A bevel pinion runs in a flanged carrier that is screwed into a gearbox housing. How deep the carrier sits decides how the bevel teeth meet, and castings and bearings vary. This part takes up the difference.
- Housing face: a boss 136 mm across. Its 98 mm bore has a chamfer that opens to 100 mm.
- Carrier: a 134 mm flange over a 97.96 mm pilot.
- Six M8 screws on a 116 mm circle pass through.
- Nominal gap between the faces: 0.5 mm. The fitter must be able to change it.
- The joint must stay stiff under reversing tooth forces, in oil up to 90 °C.
- One for each of 300 gearboxes a year.

The gap has to be set in small steps and then stay put. Steel strip does both: it comes in graded thicknesses and doesn't creep under the screws as a soft sheet would. The shim is laser-cut from DC01, 0.5 mm thick at its middle size. The same cutting file serves every other thickness, with no punch to pay for.

It is a full ring, 134 mm outside like the flange and 100 mm inside. The inner edge meets the outer edge of the bore's chamfer, so the shim is backed by flat metal everywhere and clears the pilot by 1 mm. Six 9 mm holes pass the M8 screws. A full ring supports the flange between the screws too, which loose shims under each screw would not. A shim 0.1 mm thicker moves the pinion by 0.1 mm.

The model, in CadQuery:

```python
"""Carrier shim."""

import cadquery as cq

CLEARANCE = {3: 3.4, 4: 4.5, 5: 5.5, 6: 6.6, 8: 9, 10: 11, 12: 13.5, 20: 22}
CARRIER_D = 98
CARRIER_CIRCLE = 116
CARRIER_FLANGE_D = 134
CARRIER_SHIM = 0.5

outer = CARRIER_FLANGE_D
inner = CARRIER_D + 2
thick = CARRIER_SHIM
hole_d = CLEARANCE[8]

result = (
    cq.Workplane("XY")
    .circle(outer / 2)
    .circle(inner / 2)
    .polarArray(CARRIER_CIRCLE / 2, 0, 360, 6)
    .circle(hole_d / 2)
    .extrude(thick)
)
```
